Spraying kits clamp onto this level bar under a drone, so it must be round and 25 mm in diameter. Its ends sit in two corner joints whose centres are 380 mm apart; each socket's floor is 15 mm from its centre, and a horizontal M6 bolt crosses it at 28 mm. Measured from one joint's centre, the body rests on the bar through saddles at 56, 154 and 302 mm. The bar carries half of a 15 kg kit near its middle, at up to 3 g, and on a hard landing either joint pushes up with 810 N. It lives outdoors, and 200 are needed each year.

The landing decides the section. The far joint overhangs its saddle by 380 − 302 = 78 mm, so 810 N bends the bar with 63 N m. A tube of 25 × 1.5 mm has a section modulus of 614 mm³, which gives 103 MPa. 6061-T6 yields above 240 MPa. The kit is milder: 221 N in the middle of a 148 mm span gives 13 MPa.

Standard drawn tube is already round and to size, so it only needs sawing, two cross holes in a jig, and anodising. It is 349.4 mm long, which leaves 0.3 mm at each socket floor as room for the saw cut. The bolts alone don't set the frame's length: the holes in tube and joint are both 6.6 mm, so each end could shift 0.6 mm on its M6 bolt. A joint pushed inward meets the tube's end first, so the saw cut sets how short the frame can get.

The 6.6 mm holes run horizontally, at mid-height of the tube, where vertical bending hardly stresses the wall.

The model, in build123d:

```python
"""Long rail, drawn upright: z runs along the bar from one joint's centre, and x is horizontal in use, along the bolts."""

import math
from build123d import *

CLEAR = {3: 3.4, 4: 4.5, 5: 5.5, 6: 6.6}
GEAR_U, GEAR_V, GEAR_Z, LEG_SPLAY = 190, 112, 340, 17
PIPE_D = 25
PIPE_WALL = 1.5
JOINT_R = 17.5
FOOT_Z = JOINT_R
LEG_LEN = (GEAR_Z - FOOT_Z) / math.cos(math.radians(LEG_SPLAY))
FOOT_V = GEAR_V + LEG_LEN * math.sin(math.radians(LEG_SPLAY))
CORNER_SOCKETS = {"leg": (15, 31, 48), "cross": (15, 47, 58), "long": (15, 28, 47.8)}
FOOT_SOCKETS = {"leg": (19, 36, 50), "cross": (19, 30, 44), "long": (15, 39, 52)}
LOW = (Align.CENTER, Align.CENTER, Align.MIN)


def facing(at, normal):
    return Plane(at, z_dir=normal).location


def drill(at, along, d, depth):
    with Locations(facing(at, along)):
        Cylinder(d / 2, depth, align=LOW, mode=Mode.SUBTRACT)


PIPES = {
    "leg": (LEG_LEN, FOOT_SOCKETS["leg"], CORNER_SOCKETS["leg"]),
    "cross rail": (2 * GEAR_V, CORNER_SOCKETS["cross"], CORNER_SOCKETS["cross"]),
    "long rail": (2 * GEAR_U, CORNER_SOCKETS["long"], CORNER_SOCKETS["long"]),
    "cross skid": (2 * FOOT_V, FOOT_SOCKETS["cross"], FOOT_SOCKETS["cross"]),
    "long skid": (2 * GEAR_U, FOOT_SOCKETS["long"], FOOT_SOCKETS["long"]),
}
PIPE_END_PLAY = 0.3


def pipe_sizes(name):
    span, first, last = PIPES[name]
    return first[0] + PIPE_END_PLAY, span - last[0] - PIPE_END_PLAY, (first[1], span - last[1])


name = "long rail"

start, end, holes = pipe_sizes(name)
with BuildPart() as pipe:
    with BuildSketch(Plane.XY.offset(start)):
        Circle(PIPE_D / 2)
        Circle(PIPE_D / 2 - PIPE_WALL, mode=Mode.SUBTRACT)
    extrude(amount=end - start)
    for z in holes:
        drill((-PIPE_D, 0, z), (1, 0, 0), CLEAR[6], 2 * PIPE_D)

result = pipe.part
```
